Design the grip on a car jack's crank. It spins on a straight 10 mm steel rod while the driver winds, pushing with up to 150 N, possibly in gloves and in the dark.

Measure from the grip's inner end. Two opposite lugs on the rod lie between 0.7 and 4.2 mm, 2.4 mm wide and reaching 7.2 mm from the rod's centre. They stop the grip from sliding inward and should not be able to catch a finger. At 41 mm a steel washer, 16 mm outside and 10.1 mm inside, retains the outer end. Allow 0.3 mm of play at each stop. The rod has black paint on it. The grip is fitted from the rod's free end before the outer stop is made. 200,000 a year, so piece cost matters.

At this volume I mould it in polypropylene, which runs on painted steel without grease. White shows up in the dark.

The outside tapers from 18 mm at the inner end to 24 mm near the outer end, then rounds off, so the hand feels where it stops. A 15.6 mm mouth, 4.5 mm deep, covers the lugs and leaves them 0.3 mm of play endways. Sideways it leaves 0.43 mm at the lugs' corners. The bore lets the grip shift 0.24 mm, so under a push the floor meets the rod before the mouth can scrape on the lugs; a 15 mm mouth would leave only 0.13 mm, and scrape. The wall at the mouth's rim is 1.2 mm.

A solid grip would cool slowly and sink. I core it from the big end, leaving a floor from 4.5 to 8 mm and six ribs, 1.7 mm thick at the floor and 1.1 mm at the big end. Floor and ribs form the bore that runs on the rod, 10.5 mm wide at the floor and 11.1 mm at the big end, and the ribs also back the washer. The outer wall is about 2.7 mm thick near the floor and 4.6 mm at the widest point.

The bore and ribs have 0.5° of draft toward the big end, where the core leaves. The mould parts at the widest diameter.

The part in CadQuery (millimetres):

```python
"""Knob. Cored out from its big end; it runs on the rod on its floor and its ribs, and its mouth hides the inner lugs."""

from math import asin, cos, radians, tan
import cadquery as cq

DRAFT = 0.5
KNOB_L = 41
KNOB_SMALL = 18
KNOB_BIG = 24
KNOB_ROUND = 8
KNOB_DOME = 6.5
KNOB_BORE, KNOB_MOUTH, KNOB_FLOOR, KNOB_ROOM, KNOB_RIBS, KNOB_RIB, KNOB_FILLET = 10.4, (15.6, 4.5), 8, (14, 15), 6, 1.8, 0.6
KNOB_WIDEST = KNOB_L - KNOB_DOME


def knob_body():
    end_r = KNOB_BIG / 2 - KNOB_ROUND * (1 - cos(asin(KNOB_DOME / KNOB_ROUND)))
    body = (
        cq.Workplane("XZ")
        .moveTo(KNOB_BIG / 2, KNOB_WIDEST)
        .lineTo(KNOB_SMALL / 2, 0)
        .lineTo(0, 0)
        .lineTo(0, KNOB_L)
        .lineTo(end_r, KNOB_L)
        .radiusArc((KNOB_BIG / 2, KNOB_WIDEST), KNOB_ROUND)
        .close()
        .revolve(360, (0, 0, 0), (0, 1, 0))
    )
    mouth = cq.Workplane("XY").circle(KNOB_MOUTH[0] / 2).extrude(KNOB_MOUTH[1], taper=2 * DRAFT)
    return body.cut(mouth)


ribs = (
    cq.Workplane("XY")
    .polarArray(KNOB_BIG / 3, 0, 360, KNOB_RIBS)
    .rect(KNOB_BIG / 2, KNOB_RIB)
    .extrude(KNOB_L, taper=DRAFT)
)
room = (
    cq.Workplane(obj=cq.Solid.makeCone(KNOB_ROOM[0] / 2, KNOB_ROOM[1] / 2, KNOB_L - KNOB_FLOOR, cq.Vector(0, 0, KNOB_FLOOR)))
    .cut(ribs)
    .faces("%CONE")
    .edges("not >Z")
    .fillet(KNOB_FILLET)
)
bore = cq.Workplane(obj=cq.Solid.makeCone(KNOB_BORE / 2, KNOB_BORE / 2 + KNOB_L * tan(radians(DRAFT)), KNOB_L))

result = knob_body().cut(room).cut(bore)
```
